Main housing of a right-angle servo gearbox. Sizes in mm from the point where output axis z crosses pinion axis y.

- Foot faces at x = -50 and y = -50; M6 bolts at ±30 along each face and z = ±37.5.
- Output faces at z = ±47: four M6 on a 70 circle, on the x and y axes; centring bore 55.
- Each side: bearing 6006 (55 x 13) from z = ±22 outward, 0.5 shim, circlip DIN 472 55 x 2, seal 55 x 7 from ±38.
- Bevel wheel, 76.5 across, z -19 to -1, enters from the cover's side.
- Cover at y = 79, x -33 to 64, z ±45: M6 at x -26 and 58.5, M4 at x 22, all at z ±38.5; 4 mm dowels at x 0, z ±39.5. Its 43.5 snout reaches in to y = 43.5. Its thick middle, 80 x 58 about x = 15, stands 3 into the housing.
- Oil plug M10 x 1.
- Eye for a torque arm on each side: bore 24 at x = 38.5, y = 59.
- 45 N m; 2 kN sideways at z = 63.
- Oil inside, -20 to +40 C. 6,000 a year.

At 6,000 a year I die cast it in A380 and machine only what mates. The wheel must enter from the cover's side, so the chamber opens there and its core leaves there. The side walls lean by 9 and 11 degrees, and the core draws along the 10 degree middle.

The chamber's floor starts 21.5 mm below centre, which leaves the wheel 2.5 mm. Its side walls are 3.5 mm; its floor and roof thin from 5.5 to 3.5 mm toward the cover. Outside, pockets between 3 mm ribs keep the metal even around the output bosses.

The side load puts 2,000 x (63 + 28.5) / 57 = 3.2 kN on the upper bearing, only 4.5 MPa over its seat. Each bore is straight from the chamber out, with a circlip groove and no shoulder, so one tool bores it from outside.

The foot slots are 7 mm wide and open toward the output faces, with draft, so they are cast. Their pads are 6.5 mm thick.

CAD program (CadQuery, mm):

```python
"""Housing."""

import math
import cadquery as cq

STOCK, DRAFT, WALL, ROOT = 0.5, 1.5, 3, 0.8      # die castings: machining stock, draft, wall, inside corners
LEAD_IN = 0.5
BEARING_FIT = 0.01
SEAT_FIT = 0.02
TAPS = {3: (2.5, 0.5), 4: (3.3, 0.7), 6: (5, 1), 10: (9, 1)}      # thread: tap drill, pitch
FOOT = 50      # output axis to both foot faces
RAIL, BAND, BAND_RIGHT = 48, 47, 37      # the rails, and the band between them
HALF_WIDTH, BAND_HALF, RIM_EDGE = 45, 22.5, 0.9
PAD_FROM, PAD_TO, PAD_THICK = 19, 41, 6.5
SLOT_PITCH, SLOT_SPAN, SLOT_WIDTH = 60, 75, 7      # foot pattern 60 x 75 for M6 bolts
LEFT_SLANT, RIGHT_SLANT = 9, 11      # both side walls lean toward +x on their way to the cover, so that the core draws out
CORE_SLANT = (LEFT_SLANT + RIGHT_SLANT) / 2
POCKET_FLOOR = 27
CHAMBER_HALF, CHAMBER_WALL, CHAMBER_DRAFT = 21.5, 3.5, 1
BACK_WALL, BAND_RIB = 45, 55
RIGHT_RAIL, RIGHT_WALL, RIGHT_KNEE = 47.5, 54, 28
BOSS_D, OUTPUT_FACE = 66, 47
OUTPUT_PCD, OUTPUT_BORE, EAR_WIDTH, EAR_THREAD = 70, 55, 12.5, 12      # output face: 4 x M6 on 70, centring bore 55 H7
EYE_AT, EYE_BORE, EYE_D = (38.5, 59), 24, 31
POST_Y, POST_D, POST_HOLE = 50, 12, 6
FLANGE_Y, JOINT_Y, RECESS = 71, 79, 4
FLANGE_LEFT, FLANGE_RIGHT, FLANGE_CORNER, RIM = -33, 64, 3, 4.5
FLANGE_SCREWS, FLANGE_HOLE = [(x, z) for x in (-26, 58.5) for z in (-38.5, 38.5)], 6.6
FLANGE_BOSS_D, FLANGE_BOSS = 9.5, 5
COVER_SCREWS = [(22, -38.5), (22, 38.5)]
COVER_SINK = 9.2
DOWELS = [(0, -39.5), (0, 39.5)]
DOWEL_D = 4
DOWEL_DEPTH = 5
FILL_Y, FILL_BOSS, FILL_BOSS_D, FILL_THREAD = 14, 5, 17, 10      # oil plug M10 x 1
OUTPUT_BEARING, OUTPUT_BEARING_Z = (30, 55, 13), 22      # 6006: bore, outside, width
SHIM = 0.5      # the middle size of each shim pack, which is chosen in steps of 0.05
OUTPUT_CLIP = (58, 2, 2.15)      # DIN 472 55: groove diameter, ring, groove width
OUTPUT_CLIP_Z = OUTPUT_BEARING_Z + OUTPUT_BEARING[2] + SHIM


def polar(radius, angle):
    return radius * math.cos(math.radians(angle)), radius * math.sin(math.radians(angle))


def tan(angle):
    return math.tan(math.radians(angle))


def level(z):
    return cq.Workplane("XY", origin=(0, 0, z))


def across(y):
    """A workplane square to the pinion axis, looking into the housing from the joint face."""
    return cq.Workplane("XZ", origin=(0, y, 0))


def outline(corners):
    """A wire through corners (x, y) or (x, y, corner radius)."""
    points = [cq.Vector(*corner[:2]) for corner in corners]
    face = cq.Face.makeFromWires(cq.Wire.makePolygon(points, close=True))
    for x, y, radius in (corner for corner in corners if len(corner) > 2):
        nearest = min(face.Vertices(), key=lambda vertex: (vertex.Center() - cq.Vector(x, y)).Length)
        face = face.fillet2D(radius, [nearest])
    return face.outerWire()


def drawn(sheet, wire):
    """An outline laid on a workplane, ready to extrude."""
    return sheet.add(wire.moved(sheet.plane.location)).toPending()


def turned(corners):
    """A body turned about the z axis, from corners (radius, z)."""
    return cq.Workplane("XZ").polyline(corners).close().revolve(360, (0, 0, 0), (0, 1, 0))


def beyond(point, normal):
    """A large block that stands on a plane, to trim with."""
    return cq.Workplane(cq.Plane(point, normal=normal)).rect(400, 400).extrude(100)


def sharp_corners(face):
    """The vertices of a face at which two edges meet at an angle."""
    ends = [(edge.positionAt(k), edge.tangentAt(k)) for edge in face.Edges() for k in (0, 1)]
    ways = lambda vertex: [way for point, way in ends if (point - vertex.Center()).Length < 1e-5]
    return [vertex for vertex in face.Vertices() if abs(ways(vertex)[0].dot(ways(vertex)[1])) < 0.999]


def rounded(plate, radius):
    """The outlines of a plate's underside, with their sharp corners rounded."""
    faces = [cq.Face.makeFromWires(face.outerWire()) for face in plate.faces("<Z").vals()]
    return [face.fillet2D(radius, sharp_corners(face)).outerWire() for face in faces]


def drafted(plan, depth, taper=DRAFT, corner=ROOT):
    """A drafted body with a rounded tip: a boss, or the steel that cores a pocket."""
    body = plan.extrude(depth, taper=taper)
    tip = cq.selectors.DirectionMinMaxSelector(plan.plane.zDir, depth > 0)
    return body.faces(tip).edges().fillet(corner) if corner else body


def tapped(size, thread, drilled):
    """A blind tapped hole from z = 0 down: the thread, the tap drill and its point."""
    core = TAPS[size][0] / 2
    return turned([(0, 0), (size / 2, 0), (size / 2, -thread), (core, -thread), (core, -drilled), (0, -drilled - core * tan(20))])


def reamed(size, depth):
    """A blind reamed hole from z = 0 down, with its lead-in and the drill's run-out."""
    r, core = size / 2, size / 2 - 0.1
    return turned([(0, 0), (r + 0.3, 0), (r, -0.3), (r, -depth), (core, -depth), (core, -depth - 0.6), (0, -depth - 0.6 - core * tan(20))])


def clip_groove(clip, face, way=1):
    """From where to where a circlip's groove runs. The ring lies on a face, and beyond it (way) on the flank that takes its load."""
    flank = face + way * clip[1]
    return sorted((flank, flank - way * clip[2]))


def flange_opening():
    """What the rim of the joint face leaves free, round its screws and dowels"""
    plate = (
        cq.Workplane()
        .center((FLANGE_LEFT + FLANGE_RIGHT) / 2, 0)
        .rect(FLANGE_RIGHT - FLANGE_LEFT - 2 * RIM, 2 * (HALF_WIDTH - RIM))
        .extrude(1)
    )
    for places, radius in ((FLANGE_SCREWS, FLANGE_HOLE / 2 + 3.2), (COVER_SCREWS, COVER_SINK / 2 + 2.4), (DOWELS, DOWEL_D / 2 + 3.5)):
        plate = plate.cut(cq.Workplane().pushPoints(places).circle(radius).extrude(1))
    return rounded(plate, 3)[0]


def left_wall(y):
    return FLANGE_LEFT - (FLANGE_Y - y) * tan(LEFT_SLANT)


def right_wall(y):
    return BAND_RIGHT + (y + BAND) * tan(RIGHT_SLANT)


def rail_plan():
    """The outline of the rails, with the foot pads and their stock."""
    face, run, back = FOOT + STOCK, 1.2, BACK_WALL + WALL + 1
    pad = lambda a, b: [(a - run, -RAIL, 1), (a, -face), (b, -face), (b + run, -RAIL, 1)]
    front = pad(-PAD_TO, -PAD_FROM) + pad(PAD_FROM, PAD_TO)
    left = [(y, x, *radius) for x, y, *radius in front[-2::-1]]
    return outline([(-RAIL, -RAIL, 4.5), *front, (RIGHT_RAIL, -RAIL, 2), (RIGHT_RAIL, 0, 20), (RIGHT_WALL, RIGHT_KNEE, 20), (RIGHT_WALL, JOINT_Y - 1),
                    (FLANGE_LEFT + WALL, JOINT_Y - 1), (FLANGE_LEFT + WALL, FLANGE_Y + 1), (FLANGE_LEFT, FLANGE_Y), (left_wall(back), back), *left])


def band_plan(wall=0, back=FLANGE_Y):
    """The outline of the band between the rails; with a wall, that of the gear chamber in it."""
    knee = FLANGE_Y - (BAND + FLANGE_LEFT) / tan(LEFT_SLANT)
    return outline([(wall - BAND, wall - BAND, 5), (right_wall(wall - BAND) - wall, wall - BAND, 4), (right_wall(back) - wall, back),
                    (left_wall(back) + wall, back), (wall - BAND, knee, 100)])


def boss_plan():
    ears = cq.Workplane().slot2D(OUTPUT_PCD + EAR_WIDTH, EAR_WIDTH).extrude(1)
    plate = cq.Workplane().circle(BOSS_D / 2).extrude(1).union(ears).union(ears.rotate((0, 0, 0), (0, 0, 1), 90))
    return rounded(plate, 2)[0]


def pocket_plans():
    """The pockets round the output boss, between rails, ears, ribs and the eye for a torque arm."""
    inner, thick, right = RAIL - WALL, FOOT - PAD_THICK, RIGHT_RAIL - WALL
    pad = lambda a, b: [(a + 1.5, -inner), (a + 3, -thick), (b - 3, -thick), (b - 1.5, -inner)]
    front = pad(-PAD_TO, -PAD_FROM) + pad(PAD_FROM, PAD_TO)
    left = [(y, x) for x, y in front[-2::-1]]
    room = outline([(-inner, -inner), *front, (right, -inner), (right, 0), (RIGHT_WALL - WALL, RIGHT_KNEE), (RIGHT_WALL - WALL, EYE_AT[1]),
                    (EYE_AT[0], FLANGE_Y), (FLANGE_LEFT + WALL, FLANGE_Y), (left_wall(BACK_WALL) + WALL, BACK_WALL + WALL), (0, BACK_WALL + WALL),
                    (0, BACK_WALL), (left_wall(BACK_WALL) + 1, BACK_WALL), *left])
    plate = (
        drawn(level(0), room).extrude(1)
        .cut(drawn(level(0), boss_plan()).extrude(1))
        .cut(cq.Workplane().rect(4 * FOOT, WALL).extrude(1))
        .cut(cq.Workplane().rect(WALL, 4 * FOOT).extrude(1))
        .cut(cq.Workplane(origin=(*EYE_AT, 0)).circle(EYE_D / 2).extrude(1))
        .cut(cq.Workplane(origin=(0, POST_Y, 0)).circle(POST_D / 2).extrude(1))
    )
    return rounded(plate, 1.4)


def foot_slot():
    """A slot that opens outward, with draft, standing in the front pads' face."""
    half, middle = SLOT_WIDTH / 2, SLOT_SPAN / 2
    flare = half + (OUTPUT_FACE - middle) * tan(2)
    return (
        across(-FOOT - 1)
        .moveTo(-half, middle)
        .lineTo(-flare, OUTPUT_FACE)
        .lineTo(flare, OUTPUT_FACE)
        .lineTo(half, middle)
        .tangentArcPoint((-half, middle), relative=False)
        .close()
        .extrude(-(PAD_THICK + 2.5))
    )


def fill_seat(height=0):
    """A workplane on the face of the oil filler's boss, which stands square to the core, or at a height above it"""
    way = cq.Vector(*polar(1, -CORE_SLANT), 0)
    return cq.Workplane(cq.Plane(cq.Vector(right_wall(FILL_Y), FILL_Y, 0) + way * (FILL_BOSS + height), (0, 0, 1), way))


def flange_lead(at, diameter, depth):
    """A cored lead in the joint face. It slants with the core, and lies within the hole that is drilled later"""
    way = cq.Vector(*polar(1, -90 - CORE_SLANT), 0)
    start = cq.Vector(at[0], JOINT_Y - depth / 2, at[1]) - way * (depth / 2 + 1)
    return drafted(cq.Workplane(cq.Plane(start, (0, 0, 1), way)).circle(diameter / 2), depth + 1, 3, 0)


def flange_bosses():
    """The two upper bosses in front of the flange. The left one stands on its pocket's floor, the right one on the wall beside it."""
    (left, z), (right, _) = FLANGE_SCREWS[1::2]
    r, floor, wall = FLANGE_BOSS_D / 2, POCKET_FLOOR - 0.5, RIGHT_WALL - 1
    length = FLANGE_BOSS + 2
    left_foot = [(FLANGE_LEFT + 1, floor), (left + r + 0.5, floor), (left + r, z), (FLANGE_LEFT + 1, z + 2.5)]
    right_foot = [(wall, z - r - 0.25), (right, z - r), (right, z + r), (wall, z + r + 0.25)]
    return (
        across(FLANGE_Y + 1).pushPoints([(left, z), (right, z)]).circle(r).extrude(length)
        .union(across(FLANGE_Y + 1).polyline(left_foot).close().extrude(length))
        .union(across(FLANGE_Y + 1).polyline(right_foot).close().extrude(length))
        .cut(beyond((0, FLANGE_Y - FLANGE_BOSS, z), (0, -1, tan(2))))
    )


def gear_chamber():
    """The room for the bevel gears, open toward the cover"""
    room = drawn(level(0), band_plan(CHAMBER_WALL, JOINT_Y + 2)).extrude(POCKET_FLOOR, both=True)
    for side in (1, -1):
        room = room.cut(beyond((0, CHAMBER_WALL - BAND, side * CHAMBER_HALF), (0, -tan(CHAMBER_DRAFT), side)))
    return room.edges().filter(lambda edge: edge.Center().y < JOINT_Y and abs(edge.Center().z) > 1).fillet(2.5)


def cast_housing():
    """The housing as it leaves the die. Its upper and lower halves are alike."""
    depth = HALF_WIDTH - POCKET_FLOOR

    under = (      # draft under the rails
        level(BAND_HALF - 0.5).rect(64, 88)
        .workplane(offset=1.5).rect(150, 174)
        .workplane(offset=HALF_WIDTH - BAND_HALF).rect(150, 174)
        .loft(ruled=True)
    )
    rails = (
        drawn(level(BAND_HALF - 1), rail_plan())
        .extrude(HALF_WIDTH - BAND_HALF + 1)
        .faces(">Z").edges().fillet(RIM_EDGE)
        .intersect(under)
    )

    rib = left_wall(BAND_RIB)
    rib_plan = outline([(rib + 1, BAND_RIB - 0.5), (rib + 1, BAND_RIB + 3), (rib - 1, BAND_RIB + 2, 0.5), (rib - 1, BAND_RIB, 0.5)])
    band = (
        drawn(level(0), band_plan())
        .extrude(HALF_WIDTH)
        .cut(beyond((RIGHT_WALL, 0, POCKET_FLOOR + STOCK), (tan(2), 0, 1)))
        .union(drawn(level(0), rib_plan).extrude(BAND_HALF - 1))
    )

    # the band runs into the rails
    sections = [band_plan().moved(cq.Location((0, 0, BAND_HALF - 1.5))), band_plan(-1.5).moved(cq.Location((0, 0, BAND_HALF + 1)))]
    blend = cq.Workplane(obj=cq.Solid.makeLoft(sections, True)).intersect(drawn(level(0), rail_plan()).extrude(HALF_WIDTH))

    side_view = outline([(FLANGE_LEFT - 1, FLANGE_Y), (RIGHT_WALL, FLANGE_Y), (FLANGE_RIGHT + 1, FLANGE_Y + STOCK), (FLANGE_RIGHT + 1, JOINT_Y + 1),
                         (FLANGE_LEFT - 1, JOINT_Y + 1)])
    middle = outline([(0, FLANGE_Y), (right_wall(FLANGE_Y), FLANGE_Y), (right_wall(FLANGE_Y), JOINT_Y), (0, JOINT_Y)])
    flange = (
        across(FLANGE_Y)
        .center((FLANGE_LEFT + FLANGE_RIGHT) / 2, 0)
        .rect(FLANGE_RIGHT - FLANGE_LEFT, 2 * HALF_WIDTH)
        .extrude(-(JOINT_Y + STOCK - FLANGE_Y))
        .edges("|Y").fillet(FLANGE_CORNER)
        .intersect(drawn(level(0), side_view).extrude(HALF_WIDTH))
        .union(drawn(level(0), middle).extrude(POCKET_FLOOR))
    )

    housing = band.union(rails).union(blend).union(flange)
    for plan in pocket_plans():
        housing = housing.cut(drafted(drawn(level(HALF_WIDTH), plan), -depth))
    housing = (
        housing
        .cut(drafted(cq.Workplane(origin=(*EYE_AT, HALF_WIDTH)).circle(EYE_BORE / 2), -depth))
        .cut(drafted(cq.Workplane(origin=(0, POST_Y, HALF_WIDTH)).circle(POST_HOLE / 2), -depth, 2))
    )
    housing = (
        housing.faces(">Z").edges("%CIRCLE")
        .filter(lambda edge: (edge.startPoint() - edge.endPoint()).Length < 1e-4)
        .fillet(ROOT)
    )
    housing = housing.union(flange_bosses())
    housing = housing.union(drawn(level(HALF_WIDTH), boss_plan()).extrude(OUTPUT_FACE + STOCK - HALF_WIDTH, taper=DRAFT))

    slot = foot_slot()
    for turn in (0, -90):
        for along in (-SLOT_PITCH / 2, SLOT_PITCH / 2):
            housing = housing.cut(slot.translate((along, 0, 0)).rotate((0, 0, 0), (0, 0, 1), turn))

    mouth = OUTPUT_FACE + STOCK
    housing = housing.cut(drafted(level(mouth).circle((OUTPUT_BORE - STOCK) / 2), -(OUTPUT_FACE - CHAMBER_HALF + 2), 1, 0))
    for angle in range(0, 360, 90):      # cored leads for the ears' threads
        lead = cq.Workplane(origin=(*polar(OUTPUT_PCD / 2, angle), mouth)).circle(4.8 / 2)
        housing = housing.cut(drafted(lead, -(EAR_THREAD + 7), 2, 0))
    housing = housing.union(housing.mirror("XY"))

    housing = (
        housing
        .union(drafted(fill_seat(-FILL_BOSS - 1).circle((FILL_BOSS_D + 0.5) / 2), FILL_BOSS + 1 + STOCK, 3, 0))
        .cut(drafted(fill_seat(STOCK).circle((FILL_THREAD - 1.5) / 2), -(FILL_BOSS + CHAMBER_WALL + 2), 3, 0))
        .cut(gear_chamber())
        .cut(drafted(drawn(across(JOINT_Y + STOCK), flange_opening()), RECESS + STOCK, CORE_SLANT + 3))
    )
    for lead in [flange_lead(at, 3.6, 5.5) for at in FLANGE_SCREWS] + [flange_lead(at, 3, 4.5) for at in DOWELS]:
        housing = housing.cut(lead)
    return housing


bore, tight, groove, (low, high) = OUTPUT_BORE / 2, (OUTPUT_BORE - BEARING_FIT) / 2, OUTPUT_CLIP[0] / 2, clip_groove(OUTPUT_CLIP, OUTPUT_CLIP_Z)
seat = [(0, CHAMBER_HALF - 2), (tight, CHAMBER_HALF - 2), (tight, low), (groove, low), (groove, high), (bore, high), (bore, OUTPUT_FACE - LEAD_IN),
        (bore + LEAD_IN, OUTPUT_FACE), (0, OUTPUT_FACE)]

# foot pads, output faces and the joint face are milled
milled = cq.Workplane(origin=(-FOOT, -FOOT, -OUTPUT_FACE)).box(3 * FOOT, FOOT + JOINT_Y, 2 * OUTPUT_FACE, centered=False)
housing = cast_housing().intersect(milled)

output = [turned(seat)]
for angle in range(0, 360, 90):
    output.append(tapped(6, EAR_THREAD, EAR_THREAD + 4).translate((*polar(OUTPUT_PCD / 2, angle), OUTPUT_FACE)))
for tool in output:
    housing = housing.cut(tool).cut(tool.mirror("XY"))

housing = (
    housing
    .cut(across(JOINT_Y).pushPoints(FLANGE_SCREWS).circle(3).extrude(JOINT_Y - FLANGE_Y + FLANGE_BOSS + 1))
    .cut(across(JOINT_Y).pushPoints(COVER_SCREWS).circle(2).extrude(JOINT_Y - FLANGE_Y + 1))
)
dowel_hole = reamed(DOWEL_D - SEAT_FIT, DOWEL_DEPTH).rotate((0, 0, 0), (1, 0, 0), -90)
for x, z in DOWELS:
    housing = housing.cut(dowel_hole.translate((x, JOINT_Y, z)))

housing = (
    housing
    .cut(fill_seat().circle(FILL_BOSS_D / 2 + 1).extrude(2 * STOCK))
    .cut(fill_seat(STOCK).circle(FILL_THREAD / 2).extrude(-12))
)

result = housing
```
